Each side of a driven wheel is closed by a ring that turns with it and holds a shaft seal. One design serves both sides: 600 a year. Measure from the face that the ring is screwed to, outward.

- Wheel hub: bore 94.98 mm; M4 threads on a 105 mm circle, every 45°.
- Wheel bearing: its outer ring ends 2 mm below the face and must not be touched.
- Seal: 80 × 90 × 5 mm, running on a standing 80 mm body.
- On one side the ring also clamps a 3 mm rim web against the hub, which passes 33 N m by friction alone. There the hub's bore runs on through the web in a lip 98 mm across, which ends 0.2 mm below the face.
- A standing leg lies 19.5 mm out.
- Dust and splashes. The ring on the rim's side comes off whenever a tyre is changed; both are bedded in sealant.

Spigot and seal seat must share one centre, so both are turned in one chucking; the outer recess follows in the second. 6061-T6, anodised, is enough for a clamping ring.

The spigot is 94.94 mm across and 1.8 mm long, which stops it 0.2 mm short of the bearing. The seal is pressed into the 90 mm seat against a shelf 1.5 mm thick, whose 81 mm bore clears the standing body by 0.5 mm.

The drive torque makes 33 / 0.0525 = 630 N at the screws. With a friction of 0.1 they must press with 6.3 kN, or 0.8 kN for each of the eight M4. A body 120 mm across and 12 mm thick spreads that, and the heads are countersunk. It leaves 7.5 mm to the leg.

Two M4 jacking holes push the ring off when sealant holds it.

The part in build123d (millimetres):

```python
"""Wheel ring. Levels count outward from the tyre's middle; the face that the ring is screwed to lies at 17.5, and is z = 0 of the solid."""

from math import cos, radians, sin, tan
from typing import NamedTuple
from build123d import *

PITCH = {2.5: 0.45, 3: 0.5, 4: 0.7, 5: 0.8}  # ISO 261 coarse threads
CLEAR = {3: 3.4, 4: 4.5, 5: 5.5}  # ISO 273 medium clearance holes
SINK = {3: 6.3, 4: 8.4}  # countersinks for ISO 7046 M3 and DIN 7991 M4
DRILL_POINT = 140
REAM_STOCK, REAM_RUN = 0.2, 1.0  # a reamed hole is drilled this much smaller and deeper
PILOT_PLAY = 0.04  # comes off each spigot
BEARING_PRESS = 0.01  # k5 on a shaft; twice this for N7 in the wheel hub's bore
CLAMP_GAP = 0.2  # left between the spigot and the bearing's outer ring, so that the screws don't press on the bearing
EDGE, LEAD_IN = 0.3, 0.5  # open edges of the outer pieces that are drawn square are broken by EDGE, or tumbled


class Round(NamedTuple):
    """A turned body: corners (diameter, level[, chamfer]) in rising order; its own origin lies at level base."""
    base: float
    outside: list
    inside: list = []


class Holes(NamedTuple):
    """Equal holes from a face at this level, drilled along way (-1 down, 1 up)."""
    at: list
    level: float
    way: int
    d: float
    depth: float
    kind: str = "plain"  # plain, tapped or reamed
    blind: bool = False
    bore: tuple = ()  # counterbore: diameter, depth
    sink: float = 0  # countersink, 90 degrees
    point: float = DRILL_POINT

    @property
    def drill_d(self):
        return {"plain": self.d, "tapped": self.d - PITCH.get(self.d, 0), "reamed": round(self.d - REAM_STOCK, 1)}[self.kind]

    @property
    def drill_depth(self):
        return self.depth + self.blind * {"plain": 0, "tapped": 2 * PITCH.get(self.d, 0), "reamed": REAM_RUN}[self.kind]

    @property
    def tip(self):
        return self.drill_d / 2 / tan(radians(self.point / 2))


def polar(r, angle):
    return r * cos(radians(angle)), r * sin(radians(angle))


def circle_of(pcd, angles):
    return [polar(pcd / 2, a) for a in angles]


def evenly(count, start=0):
    return [start + 360 * k / count for k in range(count)]


TYRE_W = 35
RING_D, RING_FACE, RING_CHAMFER, RING_RECESS_D, RING_RECESS = 120, 29.5, 1.5, 93, 24.5
RING_PCD = 105
RING_SCREW_AT, JACK_AT = circle_of(RING_PCD, evenly(8)), circle_of(RING_PCD, evenly(2, 67.5))
CORE_D = 80
WHEEL_BEARING, WHEEL_SEAL, SEAL_SEAT = (75, 95, 10), (CORE_D, 90, 5), 23  # 6815
GEAR_FACE = 5.5  # the wheel bearing begins at this level
SHOULDER = GEAR_FACE + WHEEL_BEARING[2]
WHEEL_SEAT_D = WHEEL_BEARING[1] - 2 * BEARING_PRESS
SPIGOT_END = SHOULDER + CLAMP_GAP
WHEEL_RING = Round(TYRE_W / 2,
                   [(WHEEL_SEAT_D - PILOT_PLAY, SPIGOT_END, LEAD_IN), (WHEEL_SEAT_D - PILOT_PLAY, TYRE_W / 2), (RING_D, TYRE_W / 2, EDGE), (RING_D, RING_FACE, RING_CHAMFER)],
                   [(WHEEL_SEAL[1], SPIGOT_END, LEAD_IN), (WHEEL_SEAL[1], SEAL_SEAT), (CORE_D + 1, SEAL_SEAT), (CORE_D + 1, RING_RECESS), (RING_RECESS_D, RING_RECESS),
                    (RING_RECESS_D, RING_FACE, EDGE)])
WHEEL_RING_HOLES = {
    "screw holes": Holes(RING_SCREW_AT, RING_FACE, -1, CLEAR[4], RING_FACE - TYRE_W / 2, sink=SINK[4]),
    "jacking holes": Holes(JACK_AT, RING_FACE, -1, 4, RING_FACE - TYRE_W / 2, "tapped", sink=4.8)}


def contour(body):
    """The outside and the inside of a turned body as (radius, z) about its own origin, with the chamfers drawn."""
    inside = body.inside or [(0, body.outside[0][1]), (0, body.outside[-1][1])]
    loop = [(Vector(p[0] / 2, p[1] - body.base), p[2] if len(p) > 2 else 0) for p in body.outside + inside[::-1]]
    corners = []
    for k, (here, size) in enumerate(loop):
        ends = [here + (loop[n % len(loop)][0] - here).normalized() * size for n in (k - 1, k + 1)] if size else [here]
        corners.append([(p.X, p.Y) for p in ends])
    count = len(body.outside)
    return sum(corners[:count], []), sum(corners[count:], [])[::-1]


def half_section(points):
    with BuildSketch(Plane.XZ) as sketch:
        with BuildLine():
            Polyline(*points, close=True)
        make_face()
    return sketch.sketch


def section(body):
    outside, inside = contour(body)
    return half_section(outside + inside[::-1])


def hole_solid(h):
    """One hole, with its mouth at the origin and its depth along +z."""
    r = h.d / 2
    points = [(0, 0)]
    if h.bore:
        points += [(h.bore[0] / 2, 0), (h.bore[0] / 2, h.bore[1]), (r, h.bore[1])]
    elif h.sink:
        points += [(h.sink / 2, 0), (r, h.sink / 2 - r)]
    else:
        points += [(r, 0)]
    points += [(r, h.depth)]
    if h.drill_depth > h.depth:
        points += [(h.drill_d / 2, h.depth), (h.drill_d / 2, h.drill_depth)]
    with BuildPart() as hole:
        revolve(half_section(points + [(0, h.drill_depth + h.blind * round(h.tip, 6))]), Axis.Z)
    return hole.part


def drill(holes, base, plane=Plane.XY):
    for h in holes.values():
        one = hole_solid(h)
        add([plane.location * Location((x, y, h.level - base), (0 if h.way > 0 else 180, 0, 0)) * one for x, y in h.at], mode=Mode.SUBTRACT)


with BuildPart() as part:
    revolve(section(WHEEL_RING), Axis.Z)
    drill(WHEEL_RING_HOLES, WHEEL_RING.base)

result = part.part
```
